Design the treat store of a pet camera. The owner lifts it off without tools and washes it in a dishwasher. Datum: middle of the product's underside, z up, in mm.

- Holds at least 0.8 litre of dry treats, 7 to 25 across, weighing 6.7 N.
- Stands on a housing rim at z 135.3, 145.1 × 73.2 with R16 corners. The rim's collar is 2 thick, down to a deck at z 123.8, with a central dome to z 124.9.
- Each end of the collar has a window to hold it by, 20.6 wide, z 125.9 to 130.9.
- A feed wheel turns in its floor on the centre line: journal 13.2, collar 15.6 across resting at z 128.8, barbs catching at z 126.4, vanes sweeping radius 31.2.
- Treats leave through a 31.4 square sleeve at x 48.2, hung by its brim at z 168, over a hole in the deck.
- A lid closes it at z 266. Its seal presses on the inner wall at z 255.
- 60,000 a year.

The hopper should show its fill, survive hot washing and have springy latches. Copolyester does all three, and injection moulding forms the latches in one piece with the wall.

A 33° cone leads treats to a flat well 64 mm across, just clear of the vanes. The well opens sideways down a 3 mm slip into the square spout. Its floor is 2.2 mm thick, with a 14.1 mm eye for the journal. The cone ends above this floor, which is flat at z 128.8 right up to the eye and gives the wheel's 15.6 mm collar a seat 0.75 mm wide all round. A cone that ran on into the floor would leave a dish 17.2 mm across round the eye. The collar would then have nothing to rest on at z 128.8, and the wheel would sink until its foot, meant to run 0.3 mm above the dome, rubbed there. Up to the lid the room is about 0.9 litre.

Each end has a tab 17.5 mm wide and 1.6 mm thick, ribbed for the finger. The hook must move about 1 mm to clear the collar. Over the 24 mm below the tab's thick root that would strain a plain tab 1.5 × 1.6 × 1.0 / 24² = 0.4%. The ribs stiffen about half of the bending length, so the real strain is nearer 1%, which copolyester still bears. Stops behind the tabs limit a hard squeeze.

Eight fins stand 0.25 mm off the collar, so a sideways push cannot free a hook. Notches under the lid give fingers a hold. The walls are plumb outside and 2.7 mm thick at the rim, with the draft inside.

CAD program (CadQuery, mm):

```python
"""Hopper."""

import math
import cadquery as cq

WIDTH, DEPTH, HEIGHT, CORNER = 145.1, 73.2, 268.7, 16
SIDE, FRONT = WIDTH / 2, -DEPTH / 2
SEAM = 135.3
RIM = 266
DRAFT = 0.5
WALL_ROOT = 1.2
COLLAR_WALL = 2.0
DECK_TOP = 123.8
HOPPER_WALL, FLOOR_WALL, FLOOR_SLOPE, FLOOR_APEX = 2.7, 3.4, 33, 123.2
WELL_R, WELL_WALL, WELL_UNDER, WELL_FLOOR, WELL_EYE = 32, 2, 126.6, 128.8, 14.1
SPOUT_X = 48.2
SPOUT_BORE = 31.8
SPOUT_FOOT = DECK_TOP + 0.6
SPOUT_TOP = 168
SLIP_X, SLIP_DROP = (18, SPOUT_X - SPOUT_BORE / 2), 3
TAB_WIDTH, TAB_SLIT, TAB_ROOT, TAB_KNEE, TAB_FACE, TAB_BACK = 17.5, 1.1, 165.2, 154.8, 70.2, 68.6
GRIP_RIBS, GRIP_PITCH, GRIP_RIB = 7, 2.5, 1.4
CATCH_LOW = 125.9
CATCH_TOP = 130.9
NOTCH_WIDTH, NOTCH_FOOT = 24, 257.3
FINS_X, FINS_Y, HOOK, TAB_STOP = (-45, 45), (-14, 14), 1.3, 66.1


def tan(degrees):
    return math.tan(math.radians(degrees))


def span(middle, size):
    return middle - size / 2, middle + size / 2


def drafted(sketch, start, end, angle=DRAFT):
    """Extrudes a sketch from one height to another, its walls leaning in by the draft angle."""
    solid = cq.Workplane("XY").placeSketch(sketch).extrude(abs(end - start), taper=angle)
    if end < start:
        solid = solid.mirror("XY")
    return solid.translate((0, 0, start))


def block(start, end, x, y, angle=DRAFT, radius=0.0):
    """A rectangular upright pad or pocket over the ranges x and y."""
    sketch = cq.Sketch().rect(abs(x[1] - x[0]), abs(y[1] - y[0]))
    if radius:
        sketch = sketch.vertices().fillet(radius)
    return drafted(sketch, start, end, angle).translate((sum(x) / 2, sum(y) / 2, 0))


def box(x, y, z):
    """A plain box over three ranges."""
    ranges = (x, y, z)
    return cq.Workplane("XY").box(*[abs(r[1] - r[0]) for r in ranges]).translate(tuple(sum(r) / 2 for r in ranges))


def prism(width, corners):
    """A pad or pocket with a polygon's outline in (x, z), centred on y = 0."""
    return cq.Workplane("XZ", origin=(0, width / 2, 0)).polyline(corners).close().extrude(width)


def plan(inset=0.0):
    """The body's outline."""
    return cq.Sketch().rect(WIDTH - 2 * inset, DEPTH - 2 * inset).vertices().fillet(CORNER - inset)


def turned(corners):
    """A polygon of (r, z), revolved about z; a third number rounds its corner."""
    points = [corner[:2] for corner in corners]
    sketch = cq.Sketch().polygon(points + points[:1])
    for r, z, radius in (corner for corner in corners if len(corner) > 2):
        sketch = sketch.reset().vertices(cq.NearestToPointSelector((r, z, 0))).fillet(radius)
    return cq.Workplane("XZ").placeSketch(sketch.reset()).revolve(360, (0, 0, 0), (0, 1, 0))


def cone_z(r, under=0.0):
    """The height of the hopper's floor, or of a cone that far under it."""
    return FLOOR_APEX + r * tan(FLOOR_SLOPE) - under / math.cos(math.radians(FLOOR_SLOPE))


def round_cone(room, radius, low, under=0.0):
    """Rounds the corners between a room's walls and its cone, above the height `low`."""
    def at_cone(edge):
        at = edge.positionAt(0.5)
        on_cone = abs(at.z - cone_z(math.hypot(at.x, at.y), under)) < 0.01
        return on_cone and at.z > low and edge.geomType() != "LINE"

    return room.edges().filter(at_cone).fillet(radius)


def spout_square(size):
    return span(SPOUT_X, size), span(0, size)


def hopper_room():
    """The cone ends in a flat well, in which the feed wheel turns; the well opens sideways, down a short slip, into the spout."""
    # The cone ends over the well's floor, which stays flat up to the eye and so bears the feed wheel's collar
    room = drafted(plan(HOPPER_WALL), RIM, WELL_FLOOR + 1)
    room = room.cut(turned([(0, 0), (90, 0), (90, cone_z(90)), (0, cone_z(0))]))
    # The spout's collar, faced off for the insert's brim
    collar = spout_square(SPOUT_BORE + 2 * WELL_WALL + 0.4)
    room = room.cut(block(WELL_FLOOR, SPOUT_TOP + 3, *collar, radius=WELL_WALL))
    room = round_cone(room, WALL_ROOT, SEAM)
    return (
        room.union(block(SPOUT_TOP + 4, SPOUT_TOP, *collar))
        .union(turned([(0, WELL_FLOOR), (WELL_R - 0.04, WELL_FLOOR, WELL_WALL / 2), (WELL_R + 0.1, cone_z(WELL_R) + 1), (0, cone_z(WELL_R) + 1)]))
        .union(block(SPOUT_TOP + 1, SPOUT_FOOT - 1, *spout_square(SPOUT_BORE), radius=WELL_WALL / 2 + 0.2))
        .union(block(SPOUT_TOP + 1, WELL_FLOOR, (0, SPOUT_X), span(0, SPOUT_BORE)))
        .union(prism(SPOUT_BORE - 0.8, [(SLIP_X[0], WELL_FLOOR), (SLIP_X[1] + 0.5, WELL_FLOOR - SLIP_DROP), (SLIP_X[1] + 0.5, WELL_FLOOR)]))
        .union(cq.Workplane("XY", origin=(0, 0, WELL_UNDER)).circle(WELL_EYE / 2).extrude(WELL_FLOOR - WELL_UNDER))
    )


def hopper_vault():
    """The room under the floor, round the well and the spout."""
    well, spout = WELL_R + WELL_WALL, SPOUT_BORE + 2 * WELL_WALL + 0.4
    room = drafted(plan(HOPPER_WALL), SEAM, cone_z(90))
    room = room.union(drafted(plan(-2), SEAM, SPOUT_FOOT - 2, 0))
    room = room.cut(turned([(0, WELL_UNDER), (SLIP_X[0], WELL_UNDER), *[(r, cone_z(r, FLOOR_WALL)) for r in (SLIP_X[0], 90)], (90, HEIGHT), (0, HEIGHT)]))
    room = room.cut(block(SPOUT_TOP, WELL_UNDER, (SLIP_X[0] + 7, SPOUT_X + spout / 2), span(0, spout), radius=WELL_WALL))
    room = round_cone(room, WELL_WALL / 2, SEAM + 0.1, FLOOR_WALL)
    return (
        room.cut(turned([(0, WELL_UNDER), (WELL_R, WELL_UNDER, WELL_WALL / 2), (WELL_R + 0.1, SPOUT_FOOT), (well - 0.1, SPOUT_FOOT),
                         (well + 0.05, cone_z(well + 0.05, FLOOR_WALL), WELL_WALL / 2), (well + 2, cone_z(well + 2, FLOOR_WALL)), (well + 2, HEIGHT), (0, HEIGHT)]))
        .cut(block(SPOUT_TOP, SPOUT_FOOT, *spout_square(spout), radius=WELL_WALL))
        .cut(prism(spout - 1, [(SLIP_X[0] + 3, WELL_UNDER), (SLIP_X[1] - 4, SPOUT_FOOT), (SLIP_X[1], SPOUT_FOOT), (SLIP_X[1], WELL_UNDER)]))
    )


hopper = drafted(plan(), SPOUT_FOOT - 1, RIM, 0).cut(hopper_vault())
seam_face = hopper.faces("|Z").faces(">Z[-2]").val()
hopper = hopper.newObject(seam_face.outerWire().Edges()).chamfer(0.3)

for way in (-1, 1):
    # Latch tab: slit free, sunk into the wall, ribbed for the finger, with a hook for the shell's window
    hopper = hopper.cut(box((way * SIDE, way * TAB_BACK), span(0, TAB_WIDTH + 2 * TAB_SLIT), (SEAM - 1, TAB_ROOT)))
    tip, catch = CATCH_LOW + 0.3, CATCH_TOP - 0.15
    side = [(TAB_BACK, tip), (TAB_FACE - 0.4, tip), (TAB_FACE + HOOK, catch - 0.8), (TAB_FACE + HOOK, catch), (TAB_FACE, catch),
            (TAB_FACE, TAB_KNEE), (SIDE, TAB_ROOT), (SIDE - 1, TAB_ROOT + 2), (TAB_BACK - 0.4, TAB_ROOT + 2)]
    hopper = hopper.union(prism(TAB_WIDTH, [(way * x, z) for x, z in side]))
    for k in range(GRIP_RIBS):
        top = TAB_KNEE - k * GRIP_PITCH
        hopper = hopper.union(box((way * TAB_FACE, way * (SIDE - 0.1)), span(0, TAB_WIDTH), (top - GRIP_RIB, top)))
    # Finger notch under the lid
    notch = box((way * SIDE, way * (SIDE - 4)), span(0, NOTCH_WIDTH), (NOTCH_FOOT, RIM + 5))
    hopper = hopper.cut(notch.edges("|X").fillet(2.5))
    # Fins that centre the hopper in the shell
    edge, end = (half - COLLAR_WALL - 0.25 for half in (-FRONT, SIDE))
    for x in FINS_X:
        hopper = hopper.union(block(cone_z(58), SEAM, span(x, 1.9), (way * (edge - 4.5), way * (edge + 1))))
        hopper = hopper.union(block(SEAM, CATCH_TOP - 3, span(x, 1.5), (way * (edge - 4.3), way * edge), 2))
    for y in FINS_Y:
        hopper = hopper.union(block(cone_z(TAB_STOP), SEAM, (way * (end - 5.5), way * (end + 1)), span(y, 2)))
        hopper = hopper.union(block(SEAM, CATCH_TOP - 3, (way * (end - 5.2), way * end), span(y, 1.4), 2))
    # The well's wall joins the hopper's
    hopper = hopper.union(block(cone_z(WELL_R + 2), SEAM, span(0, 21), (way * (WELL_R - 1), way * (edge + 1))))

# A rib on the left and the spout on the right stop the tabs under a hard squeeze
hopper = hopper.union(block(cone_z(TAB_STOP), SEAM, (12 - TAB_STOP, -TAB_STOP), span(0, 1.8)))
hopper = hopper.cut(hopper_room())
# Lead-in for the lid's seal
hopper = hopper.cut(drafted(plan(HOPPER_WALL - 0.5), RIM, RIM - 1.5, 20))

result = hopper
```
